- Holds a quadcopter's top deck above its clamp plate, and serves as the nut for a screw that clamps an arm's root.
- Gap between the two plates: 25 mm.
- From below, an M3 screw stands 7 mm proud of the clamp plate. From above, another reaches 7 mm below the deck.
- A circuit board's edge passes 3.5 mm from the screws' common axis.
- The lower screw pulls with up to 250 N when its arm is at full thrust. The upper one holds down a deck with a 1.3 kg battery.
- Outdoors, dry, with constant vibration.
- 4,000 a year.

The board's edge settles the diameter. A 5 mm round leaves 1 mm of air beside it and still has 1 mm of wall round an M3 thread. That wall is 12.6 mm² in section, so 250 N puts 20 MPa in it, which 6061-T6 carries easily at a third of steel's weight.

It is turned from bar, 25 mm long, faced at both ends so that it stands square between the plates. Each end is drilled 10.5 mm and threaded 8.5 mm deep. A screw reaching 7 mm therefore clamps before it runs out of thread, and 4 mm of solid metal remains between the holes. The outer edges have a 0.2 mm chamfer. Anodising protects the surface outdoors.

A smooth round gives a nut no grip: it can spin while the lower screw is tightened, and can turn with the deck's screw when that is undone, which slackens the arm's. So two flats for a spanner, 4 mm across and 4 mm long, are milled on the solid metal between the holes. The section there is still 17.6 mm², more than the wall round the thread has. Nor does a plain thread hold against constant vibration, so both screws go in with medium-strength thread lock, and the post is held by its flats whenever either is turned.

The model, in build123d:

```python
"""Short standoff."""

from build123d import *

PLATE = 3
ARM_THICK = 7
DECK_GAP = 35
ARM_Z = 114  # underside of the arms, top of the bottom plate
MOTOR_Z = ARM_Z + ARM_THICK
CLAMP_TOP = MOTOR_Z + PLATE
TOP_Z = ARM_Z + DECK_GAP
POST_D, POST_THREAD, POST_DRILL = 5, 8.5, 10.5
POST_FLATS = 4  # across the two flats for a spanner
UP = (Align.CENTER, Align.CENTER, Align.MIN)
DOWN = (Align.CENTER, Align.CENTER, Align.MAX)
length = TOP_Z - CLAMP_TOP

with BuildPart() as post:
    Cylinder(POST_D / 2, length, align=UP)
    chamfer(post.edges().filter_by(GeomType.CIRCLE), 0.2)
    for end in (Plane.XY.offset(length), Plane(origin=(0, 0, 0), z_dir=(0, 0, -1))):
        with Locations(end):
            Cylinder(3 / 2, POST_THREAD, align=DOWN, mode=Mode.SUBTRACT)  # M3; the screws go in with medium-strength thread lock
            Cylinder(2.5 / 2, POST_DRILL, align=DOWN, mode=Mode.SUBTRACT)
    with Locations(*[(way * (POST_FLATS + POST_D) / 2, 0, length / 2) for way in (-1, 1)]):  # flats, on the solid metal between the holes
        Box(POST_D, POST_D, length - 2 * POST_DRILL, mode=Mode.SUBTRACT)

result = post.part
```
